- Closes one end of a sewer crawler's hull and takes a round cable plug. Distances run outward from the hull's end face.
- Hull: bore 64 mm, 24 deep; end face 94 mm across, with flats 84 apart at top and bottom.
- At the nose, a drive motor ends 2 mm inside the end face. Its end is 29 mm across and lies 5 mm off the axis.
- Plug: a 26 mm nose with its own O-ring reaches in from 31 to 19 mm. Its flange stops at 31. A 2.5 mm pin, 15.5 above the axis, stands 9 mm out of the flange.
- The plug's loose collar starts at 16.5 mm and has an M38 x 1.5 inner thread from 23 to 31. Its M4 set screw, at 19.8 mm, seats behind the cap's thread and keeps the collar from working off.
- Contact insert: 18 mm across, in a seat 11 deep, with a 4 mm round key 8.5 to one side of the axis. Its wires leave inward.
- At the tail, the cable's screen must be earthed inside.
- Load: a 500 N pull on the plug. Sewage, 10 m deep.
- 100 a year.

The cap has to seal the hull, guide the plug and carry its pull. I turn it from 316 stainless, since its thread and socket stay wet and get handled.

A 63.88 mm spigot, 9 long, enters the bore with a 2 mm O-ring. It is hollow, 52 mm wide up to 4 mm beyond the end face, so it clears the motor's end by 6 mm. Six M4 screws on an 82 mm circle hold the 8 mm plate; 500 N is 83 N each, about 10 N/mm² in the thread. Two milled flats follow the hull.

In front, a 52 mm boss ends at 16 mm, just short of the collar. A 35.6 mm neck up to 23 mm takes the collar's set screw. The M38 x 1.5 thread follows, round a 26 mm socket. The insert's seat goes from 19 down to 8 mm and leaves a 4 mm floor with a 12 mm hole for the wires. Its keyway is a 4 mm drilled hole, made before the seat is bored.

A 2.7 mm hole, 9.5 deep, takes the plug's pin, so the plug can't turn as the collar is tightened. An M3 blind thread inside takes the earth tag. Every cap has it, so nose and tail are one part.

The model, in build123d:

```python
"""End cap. Nose and tail: a flatted plate with a spigot behind and a socket for a plug in front."""

import math
from build123d import *

SLIDE = 0.12  # a large spigot is this much under its bore
PITCH = {2: 0.4, 2.5: 0.45, 3: 0.5, 4: 0.7, 5: 0.8, 6: 1, 8: 1.25, 10: 1.5}  # ISO coarse threads
CLEAR = {2: 2.4, 2.5: 2.9, 3: 3.4, 4: 4.5, 5: 5.5, 6: 6.6, 8: 9, 10: 11}
COUNTERBORE = {2: 4.3, 3: 6, 4: 7.6, 5: 9.2, 6: 10.6}
GROOVE = {1: (1.4, 0.75), 1.5: (2, 1.15), 2: (2.7, 1.55)}  # O-ring cord: width and depth of its groove
INSERT_D = 18
INSERT_SEAT = 11
INSERT_KEY = (4, 8.5)
SOCKET_BORE, INSERT_WAY = 26, 12
BODY_R = 56
END_R = 47
BODY_TOP = 42
END_BORE = 64
CAP_T, CAP_BOSS_D, CAP_BOSS_Z, CAP_SPIGOT, CAP_FLOOR = 8, 52, 16, 9, 4
CAP_SCREWS = [(41 * math.cos(a), 41 * math.sin(a)) for a in (math.radians(60 * k) for k in range(6))]
LOCK_THREAD = (38, 1.5)
LOCK_START = 23
LOCK_END = 31
SOCKET_FLOOR, EARTH_SCREW = 19, (0, -19)
KEY_PIN_AT = (0, 15.5)
KEY_PIN_OUT = 9
KEY_HOLE = 2.7
Z = Vector(0, 0, 1)


def section(*points):
    """Half section of a round piece through (r, z) points, to revolve about z."""
    return Face(Wire.make_polygon([(r, 0, z) for r, z in points]))


def facing(normal, points):
    """Places on a face that looks along normal."""
    return Locations(*[Location(Plane(p, z_dir=normal)) for p in points])


def at_height(z, points):
    return [(x, y, z) for x, y in points]


def cut_round(*points):
    """Cuts the round hollow with this (r, depth) wall at each place."""
    add(Solid.revolve(section((0, -points[0][1]), *[(r, -d) for r, d in points], *([(0, -points[-1][1])] if points[-1][0] else [])), 360, Axis.Z), mode=Mode.SUBTRACT)


def drilled(d, depth):
    cut_round((d / 2, 0), (d / 2, depth))


def drilled_blind(d, depth):
    """A hole that ends in its drill's point."""
    cut_round((d / 2, 0), (d / 2, depth), (0, depth + d / 2 * math.tan(math.radians(31))))


def tapped(m, depth, pitch=None):
    """Blind thread, with the tap drill's run-out and point."""
    pitch = pitch or PITCH[m]
    core, deep = (m - pitch) / 2, depth + 1.5 * pitch + 0.2
    cut_round((m / 2, 0), (m / 2, depth), (core, depth), (core, deep), (0, deep + core * math.tan(math.radians(20))))


def counterbored(m, seat, depth):
    cut_round((COUNTERBORE[m] / 2, 0), (COUNTERBORE[m] / 2, seat), (CLEAR[m] / 2, seat), (CLEAR[m] / 2, depth))


def ring_groove(r, z, cord):
    """(r, z) points, z rising, of an O-ring's groove in a shaft of radius r."""
    wide, deep = GROOVE[cord]
    return [(r, z - wide / 2), (r - deep, z - wide / 2), (r - deep, z + wide / 2), (r, z + wide / 2)]


spigot, thread = (END_BORE - SLIDE) / 2, LOCK_THREAD[0] / 2
with BuildPart() as cap:
    revolve(section(
        (26, -CAP_SPIGOT), (spigot - 1, -CAP_SPIGOT), (spigot, 1 - CAP_SPIGOT), *ring_groove(spigot, -CAP_SPIGOT / 2, 2), (spigot, 0),
        (END_R, 0), (END_R, CAP_T - 3), (END_R - 3, CAP_T), (CAP_BOSS_D / 2, CAP_T), (CAP_BOSS_D / 2, CAP_BOSS_Z - 1), (CAP_BOSS_D / 2 - 1, CAP_BOSS_Z),
        (thread - 1.2, CAP_BOSS_Z), (thread - 1.2, LOCK_START), (thread, LOCK_START), (thread, LOCK_END - 1), (thread - 1, LOCK_END),
        (SOCKET_BORE / 2 + 1, LOCK_END), (SOCKET_BORE / 2, LOCK_END - 1), (SOCKET_BORE / 2, SOCKET_FLOOR), (INSERT_D / 2, SOCKET_FLOOR),
        (INSERT_D / 2, SOCKET_FLOOR - INSERT_SEAT), (INSERT_WAY / 2, SOCKET_FLOOR - INSERT_SEAT), (INSERT_WAY / 2, CAP_FLOOR), (26, CAP_FLOOR)), Axis.Z)
    with Locations((INSERT_KEY[1], 0, SOCKET_FLOOR)):
        drilled_blind(INSERT_KEY[0], INSERT_SEAT)
    with Locations((*KEY_PIN_AT, LOCK_END)):
        drilled(KEY_HOLE, KEY_PIN_OUT + 0.5)
    Box(2 * BODY_R, 2 * BODY_TOP, 2 * BODY_R, mode=Mode.INTERSECT)
    with Locations(*at_height(CAP_T, CAP_SCREWS)):
        counterbored(4, 4.5, CAP_T)
    with facing(-Z, [(*EARTH_SCREW, CAP_FLOOR)]):
        tapped(3, 6.5)

result = cap.part
```
